Parts on the 400 V side of a power supply stand only 2 mm below its earthed steel lid. We need something between them that stays on the lid when it is taken off.

Datum: the lid's rear edge, mid-width; x across, y forward. The lid's underside is flat between x ±44.2 from y 1.3. A fan opening removes it where x is below -4.5 and y above 235. Bare capacitor terminals, 17.5 mm below the lid, reach y 242.4 on the +x side. A steel flange touches the lid from y 243.05, x 30 to 43.5.

The air inside reaches about 75 °C, and the piece must not feed a fire. Quantity: 200,000 a year.

The gap is too small for bare air, so a solid sheet has to cover the flat of the lid above the parts. I choose flame-retardant polycarbonate film, 0.4 mm thick, which stands 75 °C and leaves 1.6 mm of air beneath it. It is stuck to the lid, so no hole is needed for a fastener.

A steel-rule die cuts it flat in one stroke. The outline is an L: full width, x ±44.2, from y 2.6, clear of the rear bend. Beside the fan opening it stops at y 234, and its inner edge lies at x -4, so it never overhangs the opening. On the other side it runs on to y 242.55, just past the capacitor terminals and 0.5 mm short of the steel flange. So small an overlap insulates nothing, but the terminals don't need it: they have 17.5 mm of air to the lid. Corners have a 1 mm radius, which suits the die's bent rule and gives no sharp point to peel.

The model, in OpenSCAD:

```openscad
// Cover liner.

$fn = 96;

SHEET = 0.8;
BEND_R = 0.5;
BEND = BEND_R + SHEET;
STEP_X = 45.5;
FAN_CUT = [-4.5, 235];  // inner corner of the cover's cut-out
PLATE = 1;
CATCH_Y = [244.2, 254.2];
PLAY = 0.15;
STAY_Y = CATCH_Y[0] - PLAY;
LINER = 0.4;
LINER_Y = [2.6, 234];
COVER_LINER_END = STAY_Y - PLATE - 0.5;
CORNER_R = 1;

// Beside the fan, a liner runs on to end.
module liner_outline(half, end) {
    rear = LINER_Y[0];
    front = LINER_Y[1];
    beside = FAN_CUT[0] + 0.5;
    polygon([
        [-half, rear], [half, rear], [half, end],
        [beside, end], [beside, front], [-half, front]
    ]);
}

module liner() {
    linear_extrude(LINER)
        // round the outer corners and the inner one
        offset(r = -CORNER_R)
            offset(r = 2 * CORNER_R)
                offset(delta = -CORNER_R)
                    liner_outline(STEP_X - BEND, COVER_LINER_END);
}

liner();
```
